An upright battery module holds two rows of cells, one above the other. Each row is bolted down only at its ends. This part supports the upper row's middle on the lower row, also while the module is being carried.

- The facing sides of the rows are flat, 407 mm long and 114 mm deep, and lie 5 mm apart. Metal end plates follow beyond them.
- Two straps run lengthwise round each row. They are 19 mm wide, stand 1 mm proud into the gap from both rows, and have their centres 70 mm apart.
- The eight cells above weigh 1.98 kg each.
- It has to stay in place on the lower row while the upper one is laid on.
- It lies against lithium cells in a sealed housing, so it must not feed a flame.
- Yearly need: 40,000.

The gap is 5 mm between the rows but only 5 − 2 = 3 mm where straps face each other. A 5 mm sheet over the full depth would jam between the straps, so the spacer lies beside them. They leave 70 − 19 = 51 mm; at 46 mm wide it has 2.5 mm to spare on either side.

It is cut on a steel-rule die from 5 mm hard, flame-retardant EVA foam, so it fills the gap without machining. Adhesive holds it on the lower row.

One strip 400 mm long reaches under all eight cells and ends clear of the metal end plates. Even if it carried the cells' whole weight, 8 × 1.98 × 9.81 = 155 N, the pressure would be 155 / (400 × 46) = 0.008 MPa. That is little for a hard foam, and the cells' sides are not loaded at single points. The corners are rounded to 3 mm.

The part in FreeCAD (millimetres):

```python
"""Row spacer."""

import FreeCAD as App
import Part
from FreeCAD import Vector

FILM = 0.5  # insulating liners
CELL_L = 160
ROW_OFF = 83
STACK_H = CELL_L + 2 * FILM
PACKER_L = 400
SPACER_W, SPACER_T = 46, 2 * ROW_OFF - STACK_H  # between the rows
length = PACKER_L
width = SPACER_W
t = SPACER_T
r = 3

blank = Part.makeBox(length, width, t, Vector(-length / 2, -width / 2, 0))
corners = [e for e in blank.Edges if abs(e.CenterOfMass.z - t / 2) < 1e-6]
result = blank.makeFillet(r, corners)
Part.show(result)
```
